The cable bundle of a robot arm curls round the turret and needs a support on the turret's side. There the turret has a machined upright pad, 80 mm wide, with two M8 threads 50 mm apart on a level line; the point midway between them is the datum. The support holds a bought cable clamp whose foot, 102 x 34 mm, lies level, with its long side pointing away from the turret. The foot's centre is 104 mm out from the pad and its underside 32 mm below the datum. Its two M6 screws stand 80 mm apart along the foot. As the arm swings, the bundle pulls with up to 200 N in any direction. Scale and oil mist are normal. One goes on each of 120 robots a year.

A bent angle joins an upright pad to a level clamp with no weld, and laser and brake need no tool at 120 a year. I take 6 mm S235, 110 mm wide. One leg lies on the pad, the other runs out to 162 mm and so carries the clamp's whole foot.

The pull of 200 N at 104 mm gives 21 Nm. At the bend the section is 110 x 6² / 6 = 660 mm³, or 32 MPa; between the two 9 mm screw holes it is 38 MPa. Thinner sheet would hold as well, but the clamp's M6 screws are threaded straight into the shelf, and 6 mm gives them one full diameter without loose nuts underneath.

The sheet reaches 70 mm to one side of the datum and 40 mm to the other. It is tumbled, so that no edge cuts the cable cover, and painted.

The part in build123d (millimetres):

```python
"""Conduit shelf, drawn where it stands on the turret: the datum is SHELF_PAD, not the origin; y points out from the pad and z up."""

import math
from collections import namedtuple
from build123d import *

X, Y, Z = Vector(1, 0, 0), Vector(0, 1, 0), Vector(0, 0, 1)
ORIGIN, DRILL_POINT = Vector(0, 0, 0), 140
Holes = namedtuple("Holes", "points way d depth kind sink tip", defaults=("through", None, DRILL_POINT))
Folded = namedtuple("Folded", "thickness corners")


def spots(centre, way, offsets):
    """Points on the face square to way; an offset counts along the two other axes in the order x, y, z."""
    u, v = [axis for axis in (X, Y, Z) if abs(axis.dot(way)) < 0.5]
    return [Vector(centre) + u * a + v * b for a, b in offsets]


def holes(centre, way, offsets, *sizes, **words):
    return Holes(spots(centre, way, offsets), way, *sizes, **words)


STOCK = 3
LEAD_IN = 0.8
PITCH = {3: 0.5, 4: 0.7, 5: 0.8, 6: 1.0, 8: 1.25, 10: 1.5, 12: 1.75, 16: 2.0, 20: 2.5}
TAP_DRILL = {3: 2.5, 4: 3.3, 5: 4.2, 6: 5.0, 8: 6.8, 10: 8.5, 12: 10.2, 16: 14.0, 20: 17.5}
CLEAR = {3: 3.4, 4: 4.5, 5: 5.5, 6: 6.6, 8: 9, 10: 11, 12: 13.5, 16: 17.5, 20: 22}
HOLDER_BOLTS = [(-40, 0), (40, 0)]
SHELF_PAD = Vector(-45, 214, 338)
TURRET_SHELF_TAPS = holes(SHELF_PAD, Y, [(-25, 0), (25, 0)], 8, 14, "tap")
SHELF, SHELF_HOLDER = Folded(6, [(SHELF_PAD.Y + 3, 356), (SHELF_PAD.Y + 3, 303), (376, 303)]), Vector(SHELF_PAD.X, 318, 306)
SHELF_TAPS = holes(SHELF_HOLDER, Z, [(0, y) for y, _ in HOLDER_BOLTS], 6, SHELF.thickness, "tap through")


def at(origin, way=Z, across=None):
    """A place whose z points along way."""
    return Location(Plane(origin, z_dir=way) if across is None else Plane(origin, across, way))


def outline(points):
    """A face through corners (u, v), rounded where a corner is (u, v, radius)."""
    with BuildSketch() as sketch:
        Polygon(*[p[:2] for p in points], align=None)
        for p in points:
            if len(p) == 3:
                fillet(sketch.vertices().sort_by_distance(p[:2])[0], p[2])
    return sketch.sketch.face()


def spin(profile, centre=ORIGIN, way=Z, mode=Mode.ADD):
    """Revolves a profile (radius, height) about the line through centre along way."""
    revolve(at(centre, way) * (Plane.XZ * outline(profile)), Axis(centre, way), mode=mode)


def hole_profile(h):
    """Half the section of a hole; a blind one ends in its drill's point."""
    r, above = h.d / 2, 2 * STOCK + 2
    point = lambda d, depth: [(d / 2, -depth), (0, -depth - d / 2 / math.tan(math.radians(h.tip / 2)))]
    if h.kind == "face":
        return [(0, above), (r, above), (r, 0), (0, 0)]
    if h.kind == "countersunk":
        return [(0, 0), (h.sink[0] / 2, 0), (r, r - h.sink[0] / 2), (r, -h.depth), (0, -h.depth)]
    if h.kind == "seat":
        return [(0, 0), (r + LEAD_IN, 0), (r, -LEAD_IN), (r, -h.depth), (0, -h.depth)]
    mouth = [(0, above), (h.sink[0] / 2, above), (h.sink[0] / 2, -h.sink[1]), (r, -h.sink[1])] if h.sink else [(0, 0), (r, 0)]
    if h.kind == "tap":
        return mouth + [(r, -h.depth), (TAP_DRILL[h.d] / 2, -h.depth)] + point(TAP_DRILL[h.d], h.depth + 2 * PITCH[h.d])
    return mouth + (point(h.d, h.depth + 0.6) if h.kind == "ream" else [(r, -h.depth), (0, -h.depth)])


def drill(*patterns):
    cutters = []
    for h in patterns:
        with BuildPart(mode=Mode.PRIVATE) as cutter:
            spin(hole_profile(h))
        cutters += [at(p, h.way) * cutter.part for p in h.points]
    if cutters:
        add(cutters, mode=Mode.SUBTRACT)


def fold(sheet, start, end):
    """Bent sheet between two x; the inner radius is one and a half thicknesses."""
    half, line = sheet.thickness / 2, [Vector(*c) for c in sheet.corners]
    ways = [(b - a).normalized() for a, b in zip(line, line[1:])]
    sides = []
    for side in (1, -1):
        points = []
        for p, a, b in zip(line, ways[:1] + ways, ways + ways[-1:]):
            q, turn = p + Z.cross(a + b) * (side * half / (1 + a.dot(b))), a.cross(b).Z
            points.append((q.X, q.Y, sheet.thickness * (1.5 if turn * side > 0 else 2.5)) if turn else (q.X, q.Y))
        sides += points[::side]
    extrude(Plane.YZ.offset(start) * outline(sides), end - start, X)


with BuildPart() as shelf:
    fold(SHELF, SHELF_PAD.X - 70, SHELF_PAD.X + 40)
    drill(Holes(TURRET_SHELF_TAPS.points, -Y, CLEAR[8], SHELF.thickness), SHELF_TAPS)

result = shelf.part
```
